- Main piece of a battery drawer: holds six blocks (151 x 65 x 94 mm, 2.6 kg each) and slides into a power supply's case.
- Datum: middle of the case's lower front edge; x right, y back, z up.
- Case: two 6 mm ribs, tops at z 5.7, x ±15, y 38 to 500; left wall x -42.8, roof z 223.9, end wall y 519.
- Blocks: two rows of three, x -32.7 to 32.3, y 43.2 to 496.2. Foam: 8 mm at the left, 12 mm behind, 12 mm above each row. On the foam above each row lies a 0.5 mm insulating sheet, which keeps the 5 mm high terminals from the steel above.
- Shelf for the upper row: left edge x -40.7; flush M3 screws into it at z 107.1, y 118.7, 269.7 and 420.7.
- Front plate: back face y 31.2; M4 screws at x -25.3, z 24, 74.5, 125 and 175.5.
- Lid closes the right side: supports the blocks beyond x 21.5; two M4 screws from behind at x 8, z 105.9 and 213.6.
- A technician pushes the 19 kg drawer in by hand, often a little low. 2,000 a year.

Blocks go in from the right, so the tray is a box with that side open: left wall, floor, roof, rear wall and a narrow front flange. It is one 1.2 mm galvanised sheet with five bends. It stays unpainted, because the floor slides on the ribs.

The left wall lies at x -41.9, 0.9 mm from the case. Its inner face meets the shelf at -40.7 and leaves the 8 mm for foam. Floor and roof reach to x 20, where the lid takes over. The front flange is 25 mm wide, room for four pressed-in M4 nuts; the rear wall has two more. With a straight top edge, the upper of these two would sit 6.3 mm from it, and such a nut needs 6.9 mm. So the edge rises by 1 mm, to z 220.9, from x 0 to 16, which gives the nut 7.3 mm.

The floor's tail is 20 mm long and turned up 15 degrees. Its tip stands 5 mm above the ribs, so a drawer held that much too low still climbs onto them. The rear wall is cut away over the tail.

The shelf screws must lie flush beside the case wall. Their countersinks are formed on the turret press, together with the cutting.

CAD program (FreeCAD, mm):

```python
"""Battery tray."""

import FreeCAD as App
import Part
from FreeCAD import Vector
from math import cos, radians, sin, tan

WIDTH = 88
T = 1.2  # sheet of the case; every inside bend radius is one thickness
SIDE = WIDTH / 2
INNER = SIDE - T
RUNNER_H = 4.5
BULKHEAD_Y = 31.2
SINK_HOLE, SINK_D = 3.7, 5.4  # countersink for an undercut M3 head
CLINCH_HOLE = 5.4
RELIEF = 2
BLOCK_L = 151
BLOCK_H = 94
POLE_H = 5
PAD_T = 12
SHIELD_T = 0.5
TRAY_X, TRAY_Z0 = 0.9 - INNER, T + RUNNER_H
ROW_PITCH = T + BLOCK_H + PAD_T + SHIELD_T
DECK_Z = TRAY_Z0 + T + ROW_PITCH
TRAY_Z1 = DECK_Z + ROW_PITCH
BLOCK_FRONT = BULKHEAD_Y + PAD_T
BLOCK_REAR = BLOCK_FRONT + 3 * BLOCK_L
TRAY_END = BLOCK_REAR + PAD_T + T
TRAY_WALL_X = 20
TRAY_FRONT_X = 17
REAR_RISE_X, REAR_RISE = (0, 16), 1  # the rear flange is higher here: its upper nut needs 6.9 to the edge
SKI_L, SKI_ANGLE, SKI_ROOM = 20, 15, 8  # the tail of the floor is turned up, and leads the pack onto the runners
BLOCK_Y = [BLOCK_FRONT + (i + 0.5) * BLOCK_L for i in range(3)]
ROW_Z = [z + BLOCK_H / 2 for z in (TRAY_Z0 + T, DECK_Z)]
PACK_SCREW_X, PACK_SCREW_Z = 25.3, [24 + 50.5 * i for i in range(4)]

TRAY_SCREWS = [(-PACK_SCREW_X, z) for z in PACK_SCREW_Z]
LID_REAR_SCREWS = [(8, z + BLOCK_H / 2 + POLE_H) for z in ROW_Z]  # their tips lie above the blocks
DECK_TRAY_SCREWS = [(DECK_Z - 7.5, y) for y in BLOCK_Y]

X_AXIS, Y_AXIS, Z_AXIS = Vector(1, 0, 0), Vector(0, 1, 0), Vector(0, 0, 1)


def slab(x, y, z):
    """A box between two values on each axis."""
    size = [max(v) - min(v) for v in (x, y, z)]
    return Part.makeBox(*size, Vector(min(x), min(y), min(z)))


def rounded(x, y, z, axis, radius):
    """A slab whose two edges along the axis are rounded on its low x side."""
    box = slab(x, y, z)
    edges = [
        e
        for e in box.Edges
        if all(abs(v.X - min(x)) < 1e-6 for v in e.Vertexes)
        and abs(e.tangentAt(e.FirstParameter).dot(axis)) > 0.99
    ]
    return box.makeFillet(radius, edges)


x, y, root = TRAY_X, BULKHEAD_Y, BLOCK_REAR + 1
outer_x, inner_x = (x, TRAY_WALL_X), (x + T, TRAY_WALL_X)

# Side wall with the floor and the top flange
span_y = (y + 2 * T, TRAY_END - 2 * T)
tray = rounded(outer_x, span_y, (TRAY_Z0, TRAY_Z1), Y_AXIS, 2 * T).cut(
    rounded(inner_x, span_y, (TRAY_Z0 + T, TRAY_Z1 - T), Y_AXIS, T)
)

# Side wall with the front and the rear flange
span_z = (TRAY_Z0 + 2 * T, TRAY_Z1 - 2 * T)
flanges = (
    rounded(outer_x, (y, TRAY_END), span_z, Z_AXIS, 2 * T)
    .cut(rounded(inner_x, (y + T, TRAY_END - T), span_z, Z_AXIS, T))
    .cut(slab((-TRAY_FRONT_X, TRAY_WALL_X), (y, y + T), span_z))
)
tray = tray.fuse(flanges)

# Rise of the rear flange above its upper nut
tray = tray.fuse(slab(REAR_RISE_X, (TRAY_END - T, TRAY_END), (span_z[1], span_z[1] + REAR_RISE)))

# Room for the ski
tray = tray.cut(slab(outer_x, (root - RELIEF, TRAY_END), (TRAY_Z0, TRAY_Z0 + SKI_ROOM)))

# Ski
c, s = cos(radians(SKI_ANGLE)), sin(radians(SKI_ANGLE))
bend_y = root - 2 * T * tan(radians(SKI_ANGLE / 2))
ski_x = x + 2 * T + RELIEF
tip = Vector(ski_x, root + SKI_L * c, TRAY_Z0 + SKI_L * s)


def bend(radius):
    """Start, middle and end of an arc of the bend between floor and ski."""
    angles = [radians(a) for a in (0, SKI_ANGLE / 2, SKI_ANGLE)]
    return [Vector(ski_x, bend_y + radius * sin(a), TRAY_Z0 + 2 * T - radius * cos(a)) for a in angles]


lower, upper = bend(2 * T), bend(T)
floor_lower = Vector(ski_x, root - RELIEF, TRAY_Z0)
floor_upper = floor_lower + Vector(0, 0, T)
tip_upper = tip + Vector(0, -T * s, T * c)
profile = Part.Wire(
    [
        Part.LineSegment(floor_lower, lower[0]).toShape(),
        Part.Arc(*lower).toShape(),
        Part.LineSegment(lower[2], tip).toShape(),
        Part.LineSegment(tip, tip_upper).toShape(),
        Part.LineSegment(tip_upper, upper[2]).toShape(),
        Part.Arc(*reversed(upper)).toShape(),
        Part.LineSegment(upper[0], floor_upper).toShape(),
        Part.LineSegment(floor_upper, floor_lower).toShape(),
    ]
)
ski = Part.Face(profile).extrude(Vector(TRAY_WALL_X - ski_x, 0, 0))
tray = tray.fuse(ski).removeSplitter()

# Holes for clinch nuts in the front and the rear flange
for seat_y, screws in ((y, TRAY_SCREWS), (TRAY_END - T, LID_REAR_SCREWS)):
    for screw_x, screw_z in screws:
        tray = tray.cut(Part.makeCylinder(CLINCH_HOLE / 2, T, Vector(screw_x, seat_y, screw_z), Y_AXIS))

# Countersinks for the screws of the shelf
for screw_z, screw_y in DECK_TRAY_SCREWS:
    seat = Vector(x, screw_y, screw_z)
    tray = tray.cut(Part.makeCylinder(SINK_HOLE / 2, T, seat, X_AXIS))
    tray = tray.cut(Part.makeCone(SINK_D / 2, 0, SINK_D / 2, seat, X_AXIS))

result = tray
Part.show(result)
```
